Tray of a drone's 17.5 g slide-in battery. x runs rearward from the craft's middle, z up from the floor.

- Tunnel: stops the pack at x −28.7. There its floor is at z 3.95, its roof at 13.7 and its sides at y ±9.2; all open by 0.6° rearward. Floor and roof end at x 31.2, the sides at x 36.3.
- Two keys on its floor: y 6.2 to 7.4 each side, up to z 7.6, 7 mm long from the stop.
- Springy ears with windows: x 29.7 to 32.4, z 8 to 11.1, inner face y ±9.9.
- Inside: cell 53 × 15 × 6.9 mm with a 2 mm foam pad, squeezed to 1.35 mm, at each end; socket 6 × 6.2 × 3.4 mm at the front, centred at z 6.9, with shoulders 8.4 mm wide; protection board 6.5 × 14.6 × 1.6 mm flat above it.
- A lid closes it at z 12.35.

Hand pull 5 to 20 N. Crashes must not drive the cell into the board. 30,000 a year.

I mould the tray in PC-ABS, which takes knocks and welds well to a lid of the same plastic. The outside tapers with the tunnel, so the play is about 0.2 mm when home and grows as the pack comes out.

The two lower front corners are cut back round the keys with 0.2 to 0.4 mm of room, and 0.1 mm at the rounded corner behind each. Inside, this makes two steps, and lands on them carry the protection board over the socket. A bulkhead 1.2 mm thick parts it from the cell and takes the cell's push in a crash. The socket drops into a slot open to the rim, with ribs behind its shoulders.

A catch on each side spreads an ear by 0.8 mm. Its front is a long ramp and its back stands at 51°, for an estimated 9 to 15 N. The tail sticks out 2 mm, with a finger groove and a ridge below.

The inside corners are rounded by 0.6 mm, and a step 0.2 mm deep in the rim receives the lid's weld. Nothing needs a slide.

CAD program (CadQuery, mm):

```python
"""Battery case."""

import math
import cadquery as cq

DRAFT = 1.2
BAY_WALL, BAY_TAPER = 1.3, 0.6  # the bay opens toward the rear by this many degrees
BAY_STOP = -28.7
BAY_HALF, BAY_LOW = 10.6, 2.2  # at BAY_STOP
BAY_FLOOR = 1.75
CATCH_X, CATCH_Z = (29.7, 32.4), (8, 11.1)
KEY_L, KEY_Y, KEY_TOP = 7, (6.2, 7.4), 7.6  # two keys at the bay's end stop a pack that is upside down 3 mm short of the pins
PLUG = (6, 6.2, 3.4)
PLUG_FLOAT = 0.15
PLUG_FLANGE = (1.35, 2.35, 8.4)
PACK_PLAY, PACK_WALL, PACK_END = 0.2, 1.05, 38.4
PACK_FRONT = BAY_STOP  # the bay's wall stops it, not the plug
PACK_HALF = 8.95
PACK_FLOOR = 5.15
PACK_RIM = 12.35
PACK_TAIL = [(35.7, 9.9), (PACK_END, 5.7)]
CATCH, CATCH_BACK = 0.8, 51  # how far it spreads an ear, and the angle of its back: 9 to 15 N draw the pack
GRIP_X, GRIP_LOW = (34.5, 36.3), 1.7
ROOM_END, BULKHEAD_X = 36.3, (-20.7, -19.5)
PACK_FILLET = 0.6  # half a wall, in the case's inside corners; the bevels along its foot keep the wall even there
REBATE_PLAY, STEP_WALL, LAND = 0.4, 1, (4, 0.3)  # round each key, the wall over it
STEP_TOP = KEY_TOP + REBATE_PLAY + STEP_WALL
PROTECTION, PROTECTION_Z = (6.5, 14.6, 1.6), STEP_TOP + LAND[1]  # it lies flat over the socket, whose tails pass through it
PROTECTION_X, PROTECTION_TOP = BULKHEAD_X[0] - 0.1 - PROTECTION[0] / 2, PROTECTION_Z + PROTECTION[2]
DIRECTOR, WELD_DEEP = (0.5, 0.34), 0.2  # the lid's ridge for ultrasonic welding, and the step in the case's rim that it melts into


def tan(degrees):
    return math.tan(math.radians(degrees))


def whole(half):
    """An outline that is symmetric about its first axis, from the half on the positive side."""
    return [*half, *((a, -b) for a, b in reversed(half) if b)]


def upright(half):
    """An outline that is symmetric about its second axis."""
    return [*half, *((-a, b) for a, b in reversed(half) if a)]


def grown(points, by):
    """A polygon with its sides moved outward."""
    ring = [complex(*p) for p in points]
    hand = math.copysign(1, sum((a.conjugate() * b).imag for a, b in zip(ring, ring[1:] + ring[:1])))
    out = []
    for a, b, c in zip(ring[-1:] + ring[:-1], ring, ring[1:] + ring[:1]):
        m, n = (-1j * hand * d / abs(d) for d in (b - a, c - b))
        p = b + by * (m + n) / (1 + (m.conjugate() * n).real)
        out.append((p.real, p.imag))
    return out


def plan(points, z0, z1):
    """A prism along z over an outline in x and y."""
    return cq.Workplane("XY", origin=(0, 0, z0)).polyline(points).close().extrude(z1 - z0)


def rect(x0, x1, y0, y1):
    return [(x0, y0), (x1, y0), (x1, y1), (x0, y1)]


def block(x0, x1, y0, y1, z0, z1):
    return cq.Workplane("XY", origin=(x0, y0, z0)).box(x1 - x0, y1 - y0, z1 - z0, centered=False)


def loft(*outlines):
    """A solid with straight sides through outlines in space."""
    return cq.Workplane(obj=cq.Solid.makeLoft([cq.Wire.makePolygon(points, close=True) for points in outlines], True))


def stack(*levels):
    """A solid through outlines in x and y, each at its height."""
    return loft(*([(x, y, z) for x, y in points] for points, z in levels))


def drafted(points, z0, z1, degrees=DRAFT):
    """A prism that narrows from z0 toward z1."""
    return stack((points, z0), (grown(points, -abs(z1 - z0) * tan(degrees)), z1))


def lengthwise(sections):
    """A solid through outlines in y and z, each at its x."""
    return loft(*([(x, y, z) for y, z in points] for x, points in sections))


def ridges(body):
    """The edges at which a solid's faces meet in an outside corner."""
    solid = body.solids().val()

    def proud(edge):
        middle = edge.positionAt(0.5)
        a, b = (face.normalAt(middle) for face in solid.Faces() if any(edge.isSame(e) for e in face.Edges()))
        return math.degrees(a.getAngle(b)) > 5 and not solid.isInside(middle + (a - b).normalized() * 0.02)

    return body.edges().filter(proud)


def both(shape):
    """The shape, and its mirror image on the other side."""
    return shape.mirror("XZ", union=True)


def flare(x):
    """How far the bay has opened at x."""
    return (x - BAY_STOP) * tan(BAY_TAPER)


def pack():
    """The pack's outside, below its seam: it tapers as the bay does."""
    low = BAY_LOW + BAY_FLOOR + PACK_PLAY

    def section(x):
        half, f = PACK_HALF + flare(x), flare(x)
        return x, upright([(half - 0.9, low - f), (half - 0.15, low + 1.2 - f), (half, PACK_RIM)])

    outline = whole([(PACK_FRONT, 12), (PACK_TAIL[0][0] - 1.35, 12), PACK_TAIL[1]])
    ends = stack((grown(outline, -0.2), 2), (outline, PACK_RIM))
    return lengthwise([section(x) for x in (BAY_STOP - 1, PACK_END + 1)]).intersect(ends)


def pack_room():
    return whole([(PACK_FRONT + PACK_WALL, PACK_HALF - PACK_WALL), (ROOM_END - 1, PACK_HALF - PACK_WALL + 0.5), (ROOM_END, 6.4)])


def socket_slot():
    """Open to the rim of the case's front wall, with 3.5 degrees of draft."""
    half = PLUG[1] / 2 + 0.1 + (PACK_RIM - PACK_FLOOR) * tan(3.5)
    return drafted(rect(BAY_STOP - 0.8, BAY_STOP + BAY_WALL + 1, -half, half), PACK_RIM, PACK_FLOOR, 3.5)


def key_rebate(wall=0):
    """The room for the bay's right key, in the case's lower front corner; with a wall, the step that this makes inside, which runs into the bulkhead."""
    outline = rect(PACK_FRONT - 3, PACK_FRONT + KEY_L + 0.3 + wall, KEY_Y[0] - REBATE_PLAY - wall, PACK_HALF + 3)
    rebate = drafted(outline, BAY_LOW, KEY_TOP + REBATE_PLAY + wall)
    edges = rebate.faces(">Z").edges("<Y") if wall else rebate.edges("not <Z")
    return edges.fillet(PACK_FILLET + wall)


def pack_hollow():
    """The room in the case, less a step over each key and the bulkhead that takes the cell in a crash; its corners are round, but for the seat of the socket's shoulders."""
    room, seat = drafted(pack_room(), PACK_RIM, PACK_FLOOR), PLUG_FLANGE[2] / 2 + PLUG_FLOAT
    bulkhead = drafted(rect(*BULKHEAD_X, -PACK_HALF, PACK_HALF), PACK_FLOOR - 0.1, PROTECTION_TOP - 0.1, 0.7)
    hollow = room.cut(both(key_rebate(STEP_WALL))).cut(bulkhead)
    hollow = ridges(hollow).filter(lambda e: e.Center().z < PACK_RIM - 0.01).fillet(PACK_FILLET)
    return hollow.union(room.intersect(block(PACK_FRONT, PACK_FRONT + PLUG_FLANGE[1] + PLUG_FLOAT, -seat, seat, BAY_LOW, PACK_RIM)))


def make_battery_case():
    stop, (x0, x1) = PACK_FRONT + PLUG_FLANGE[1] + PLUG_FLOAT, CATCH_X
    bevel = cq.Workplane("XZ").polyline([(36.8, 2), (PACK_END + 1, 2), (PACK_END + 1, 6.2)]).close().extrude(12, both=True)
    case = pack().cut(bevel)
    # a catch on each side: a long lead-in, and a steeper back that meets the window's edge and still lets go
    ear, root = BAY_HALF - BAY_WALL + flare(x1), PACK_HALF + flare(x0) - 0.4
    back = lambda y: (x1 - 0.1 - (y - ear) / tan(CATCH_BACK), y)
    crest = back(ear + CATCH)
    case = case.union(both(plan([(x0 - 0.5, root), (crest[0] - 0.25, crest[1]), crest, back(root)], CATCH_Z[0] + 0.3, CATCH_Z[1] - 0.3)))
    # finger groove, and a square ridge under its end
    case = case.cut(drafted(rect(31.6, 33, -5.2, 5.2), 3, 4.1, 10))
    case = case.union(drafted(rect(*GRIP_X, -5.2, 5.2), 3.8, GRIP_LOW, 3))
    # rooms for the cell and for the socket
    case = case.cut(pack_hollow())
    case = case.cut(socket_slot()).cut(both(key_rebate()))
    # ribs behind the socket's shoulders, and a land on each step that carries the protection module clear of the round corners
    case = case.union(both(block(stop, stop + 1.2, PLUG[1] / 2 + PLUG_FLOAT, KEY_Y[0] - 1, PACK_FLOOR - 0.2, PACK_FLOOR + 2.8)))
    case = case.union(both(block(PROTECTION_X - LAND[0] / 2, PROTECTION_X + LAND[0] / 2, KEY_Y[0], PACK_HALF - PACK_WALL + 0.3, STEP_TOP - 0.3, PROTECTION_Z)))
    return case.cut(plan(grown(pack_room(), DIRECTOR[0] + 0.03), PACK_RIM - WELD_DEEP, PACK_RIM))


result = make_battery_case()
```
